- The part the hand holds on the crank of a household meat grinder.
- Turns on a fixed steel pin 7.5 mm in diameter, with 72 mm free between the crank's end and the pin's head.
- At the crank: a ball 15.5 mm across with a flat of about 11 mm. At the other end: a pin head 13 mm across.
- The hand pushes sideways with up to 80 N, at 65 turns a minute.
- Hands are wet and greasy; the grip is wiped or washed by hand.
- 50,000 a year.

Beech is warm and firm in a wet hand and runs on a steel pin without a bush. The grip is drilled, turned and parted from dowel with the grain along its axis, then lacquered yellow against water.

The bore is 8 mm, which leaves 0.5 mm on the diameter for swelling and lacquer. The length of 71 mm leaves 1 mm of end play. On the pin, 80 N over 7.5 × 71 mm is only 0.15 MPa.

The outline swells to about 22 mm where the palm closes and narrows to a 15 mm neck. A collar 18 mm across, wider than the crank's ball, keeps the hand from sliding on to the metal. The outer end narrows to 13.2 mm and so meets the pin's head almost flush. The wall is 3.6 mm at the neck and 2.6 mm at the very end.

The part in CadQuery (millimetres):

```python
"""Grip."""

import cadquery as cq

GRIP_L, GRIP_COLLAR_D, GRIP_COLLAR_L = 71, 18, 7.5
GRIP_SHAPE = [(8, 8.5), (7.6, 16), (9.3, 31), (7.8, 69.5)]  # (r, z): neck and belly
GRIP_BORE = 8

# The turned outline from the crank's end to the tip, as (r, z), closed along the bore.
grip = (
    cq.Workplane("XZ")
    .moveTo(GRIP_BORE / 2, 0)
    .lineTo(GRIP_COLLAR_D / 2, 0)
    .lineTo(GRIP_COLLAR_D / 2, GRIP_COLLAR_L)
    .lineTo(*GRIP_SHAPE[0])
    .threePointArc(GRIP_SHAPE[1], GRIP_SHAPE[2])  # neck
    .tangentArcPoint(GRIP_SHAPE[3], relative=False)  # belly
    .lineTo(GRIP_SHAPE[3][0] - 1.2, GRIP_L)
    .lineTo(GRIP_BORE / 2, GRIP_L)
    .close()
    .revolve(360, (0, 0, 0), (0, 1, 0))
)

result = grip
```
